- Ties together the two side plates of a robot's upper arm, behind the cylinder that bends the elbow.
- Datum: the shoulder axis, arm hanging; x rearward, z up. The elbow axis is at z = −295.
- Plates: 4 mm thick, inner faces 42 mm apart, rear edges at x = 34 mm.
- Otherwise the plates are joined only close round the shoulder and by the elbow pin.
- Load: a sideways push on the hand of the bent arm twists the upper arm by about 46 N m.
- Also carries a rear cover, inner face at x = 35, by M4 screws at z = −85 and −225, and a shield on the body side by M5 screws at x = 26, z = −185 and −225.
- Left and right arms alike. 10 a year.

Two plates joined only at their ends twist easily, because each bends on its own and they slide past each other lengthwise. A long web along the rear edge stops that sliding and makes a channel of them.

I slice the block from 180 x 15 mm 6061-T6 flat bar, 42 mm to a slice. The only sawn faces are then the two that meet the plates. It reaches from z = −70 to −250, most of the way between hub and elbow.

M5 screws hold each plate in pairs near both ends, at z = −85 and −100 and at −210 and −240. The 155 mm between the outermost gives them a long hold against the sliding. Two more threads at −185 and −225 take the shield. These six are repeated on the other side, so one block fits either arm.

With 15 mm of thickness there is at least 3.5 mm of metal beside each M5 thread. The rear face stands 1 mm behind the plates, so the cover seats on the block, on two M4 threads.

The part in build123d (millimetres):

```python
"""Arm block."""

import math
from functools import cache
from build123d import *

X = Vector(1, 0, 0)
Y = Vector(0, 1, 0)
CUT = Mode.SUBTRACT
PITCH = {3: 0.5, 4: 0.7, 5: 0.8, 6: 1, 8: 1.25, 10: 1.5, 12: 1.75}  # ISO coarse threads
ARM_GAP = 42
ARM_BLOCK_T, ARM_BLOCK_L, ARM_BLOCK_Z, ARM_SCREW_X = 15, 180, -160, 26  # the web between the upper arm's plates
ARM_SCREWS = [(ARM_SCREW_X, z) for z in (-85, -100, -210, -240)]  # a pair at each end, whose heads bear on metal
SHIELD_SCREWS, ARM_COVER_SCREWS = [(ARM_SCREW_X, z) for z in (-185, -225)], (-85, -225)
COVER_T = 3
COVER_X = (-69, 38)


def polar(r, angle, about=(0, 0)):
    return (about[0] + r * math.cos(math.radians(angle)), about[1] + r * math.sin(math.radians(angle)))


def bearing_of(a, b):
    return math.degrees(math.atan2(b[1] - a[1], b[0] - a[0]))


def chained(corners):
    """A face from corners, each a point or the three points of an arc, joined by lines."""
    edges = []
    for here, there in zip(corners, corners[1:] + corners[:1]):
        if len(here) == 3:
            edges.append(Edge.make_three_point_arc(*here))
        if math.dist(here[-1], there[0]) > 1e-6:
            edges.append(Edge.make_line(here[-1], there[0]))
    face = Face(Wire(edges))
    return face if face.normal_at().Z > 0 else -face


def outline(points):
    """A polygon; a third number rounds that corner."""
    corners = []
    for k, p in enumerate(points):
        r = p[2] if len(p) > 2 else 0
        if not r:
            corners.append([tuple(p[:2])])
            continue
        a, b = bearing_of(p, points[k - 1]), bearing_of(p, points[(k + 1) % len(points)])
        half = ((b - a + 180) % 360 - 180) / 2
        run, rise = r / math.tan(math.radians(abs(half))), r / math.sin(math.radians(abs(half))) - r
        corners.append([polar(run, a, p), polar(rise, a + half, p), polar(run, b, p)])
    return chained(corners)


def spun(points, place=Location(), mode=Mode.ADD):
    """A profile of (radius, z) turned about z."""
    revolve(place * (Plane.XZ * outline(points)), axis=Axis(place), mode=mode)


def tapped(d, at, way, depth):
    """A blind thread with its tap drill's run-out."""
    core, deep = (d - PITCH[d]) / 2, depth + 3 * PITCH[d]
    spun([(0, 0), (d / 2, 0), (d / 2, depth), (core, depth), (core, deep), (0, deep + 0.6 * core)], Plane(origin=at, z_dir=way).location, CUT)


ARM_BLOCK_X = COVER_X[1] - COVER_T - ARM_BLOCK_T / 2


@cache
def make_arm_block():
    """It joins both plates into a channel, and takes the twist of a side load on the bent forearm. The cover sits on its back.
    Drawn about its own middle, which lies at x = 27.5, z = -160 from the shoulder axis."""
    with BuildPart() as part:
        Box(ARM_BLOCK_T, ARM_GAP, ARM_BLOCK_L)
        for x, z in ARM_SCREWS + SHIELD_SCREWS:
            for s in (-1, 1):
                tapped(5, (x - ARM_BLOCK_X, s * ARM_GAP / 2, z - ARM_BLOCK_Z), -s * Y, 10)
        for z in ARM_COVER_SCREWS:
            tapped(4, (ARM_BLOCK_T / 2, 0, z - ARM_BLOCK_Z), -X, 10)
    return part.part


result = make_arm_block()
```
